This part closes the rear of an electric cylinder and ties it to the customer's machine, carrying up to 7,800 N in push and pull. Measure from the rear face of the bearing block. The block is 110.5 mm square with R3 corners. It has a 100.9 mm spigot, 7 mm long, with an O-ring, and four M8 threads, 18 mm deep, on a 90 mm square. Brake, encoder and leads fill a 96 mm diameter and reach back 86 mm.

The machine has an eye 50 mm wide on a horizontal 16 mm pin, as ISO 15552 size 80. It needs 22 mm clear ahead of the pin's axis. Nothing may reach beyond 139.5 mm.

A feedback connector sits on top: 26 mm square flange with O-ring, four M3 screws 5.5 mm deep on a 19.8 mm square, and an 18 mm way for leads. It is hosed down, IP67. Fitters lift the cylinder by hand, so save weight. 600 a year.

Housing and ears are one piece of 6061-T6, sawn from extruded bar, bored and milled, so no joint lies between the pin and the four screws. Each ear is 20 mm thick and 35 mm wide. Beside the pin holes the two leave 2 x 20 x 19 = 760 mm², which is 10 MPa at 7,800 N. The holes are reamed in line, 23 mm behind the body, so the eye can swing.

The cavity is 98 mm across and 87.5 mm deep, 1 mm clear around the contents and 1.5 mm behind them. Its 101 mm mouth has a 0.8 mm chamfer to lead the O-ring in. M8 screws enter from behind, with their heads sunk in 14 mm counterbores. In a pull each takes 7,800 / 4 = 1,950 N.

The connector sits 28 mm off centre, where its 7.5 mm deep screw holes have at least 9 mm of wall. On the centreline there is about 7 mm, and they would break through. The outside is powder coated, with the fits masked.

The part in FreeCAD (millimetres):

```python
"""Rear housing. z = 0 is the bearing block's rear face; z points to the rear and y is up.

FEEDBACK_AT and the names that end in _X count from the cylinder's front face.
"""

import FreeCAD as App
import Part
from FreeCAD import Vector

FRAME, CORNER_R, SEAM = 110.5, 3, 0.4
HEAD_L, MOTOR_L, BLOCK_L, REAR_L = 39.5, 210.5, 56, 98.5
MOTOR_X = HEAD_L
BLOCK_X = MOTOR_X + MOTOR_L
REAR_X = BLOCK_X + BLOCK_L
BOLT_SQUARE = 90
REAR_HOLE = 9
REAR_CBORE = 14
REAR_CBORE_DEEP = 14
REAR_CAVITY_D = 98
SPIGOT_D = 101
SPIGOT_L = 7
REAR_WALL = 11
PIN_D, EAR_GAP, EAR_SPAN, EAR_R, PIN_BEHIND = 16, 50, 90, 17.5, 23
FEEDBACK_AT = (374, -28)
SOCKET_SQUARE = 19.8
SOCKET_SCREW_D = 3
PORT_D = 18
SOCKET_TAP = 6.5
CORNERS = [(x * BOLT_SQUARE / 2, y * BOLT_SQUARE / 2) for x, y in ((1, 1), (-1, 1), (-1, -1), (1, -1))]
SOCKET_HOLES = [(x * SOCKET_SQUARE / 2, y * SOCKET_SQUARE / 2) for x in (-1, 1) for y in (-1, 1)]


def rounds(z, *steps):
    """Cylinders on the z axis, one after the other from z; each step is (diameter, z of its end)."""
    cylinders = []
    for d, end in steps:
        cylinders.append(Part.makeCylinder(d / 2, abs(end - z), Vector(0, 0, min(z, end))))
        z = end
    return cylinders


def bevel(shape, size, *rims):
    """Chamfers the round edges (diameter, z) on the z axis."""
    circles = [e for e in shape.Edges if isinstance(e.Curve, Part.Circle)]
    return shape.makeChamfer(size, [
        e for e in circles for d, z in rims
        if abs(2 * e.Curve.Radius - d) + (e.Curve.Center - Vector(0, 0, z)).Length < 0.2
    ])


def holes(places, z, d, deep):
    """Holes along the axis from the face at z; a negative depth goes toward the front."""
    return [Part.makeCylinder(d / 2, abs(deep), Vector(x, y, min(z, z + deep))) for x, y in places]


def square_bar(length, *broken):
    """A length of the body's section, with the edges broken at the given ends."""
    bar = Part.makeBox(FRAME, FRAME, length, Vector(-FRAME / 2, -FRAME / 2, 0))
    bar = bar.makeFillet(CORNER_R, [e for e in bar.Edges if abs(e.CenterOfMass.z - length / 2) < 0.1])
    for z in broken:
        bar = bar.makeChamfer(SEAM, [e for e in bar.Edges if abs(e.CenterOfMass.z - z) < 0.1])
    return bar


def socket_port(at, origin):
    """The wire port and four tapped holes under a connector."""
    centre = Vector(at[1], FRAME / 2, at[0] - origin)
    inward = Vector(0, -1, 0)
    port = Part.makeCylinder(PORT_D / 2, FRAME / 4, centre, inward)
    screws = [
        Part.makeCylinder(SOCKET_SCREW_D / 2, SOCKET_TAP + 1, centre + Vector(x, 0, z), inward)
        for z, x in SOCKET_HOLES
    ]
    return [port] + screws


# ears
ear_x = -EAR_SPAN / 2
pin_z = REAR_L + PIN_BEHIND
foot_a, foot_b = Vector(ear_x, -EAR_R, REAR_L), Vector(ear_x, EAR_R, REAR_L)
top_a, top_b = Vector(ear_x, -EAR_R, pin_z), Vector(ear_x, EAR_R, pin_z)
outline = Part.Wire([
    Part.LineSegment(foot_a, top_a).toShape(),
    Part.Arc(top_a, Vector(ear_x, 0, pin_z + EAR_R), top_b).toShape(),
    Part.LineSegment(top_b, foot_b).toShape(),
    Part.LineSegment(foot_b, foot_a).toShape(),
])
ears = Part.Face(outline).extrude(Vector(EAR_SPAN, 0, 0))
ears = ears.cut(Part.makeCylinder(PIN_D / 2, EAR_SPAN, Vector(ear_x, 0, pin_z), Vector(1, 0, 0)))
ears = ears.cut(Part.makeBox(EAR_GAP, FRAME, FRAME, Vector(-EAR_GAP / 2, -FRAME / 2, REAR_L)))

housing = square_bar(REAR_L, REAR_L).fuse(ears).removeSplitter()
housing = housing.cut(rounds(0, (SPIGOT_D, SPIGOT_L + 0.5), (REAR_CAVITY_D, REAR_L - REAR_WALL)))
housing = bevel(housing, 0.8, (SPIGOT_D, 0))
housing = housing.cut(holes(CORNERS, 0, REAR_HOLE, REAR_L))
housing = housing.cut(holes(CORNERS, REAR_L, REAR_CBORE, -REAR_CBORE_DEEP))
housing = housing.cut(socket_port(FEEDBACK_AT, REAR_X))

result = housing.removeSplitter()
Part.show(result)
```
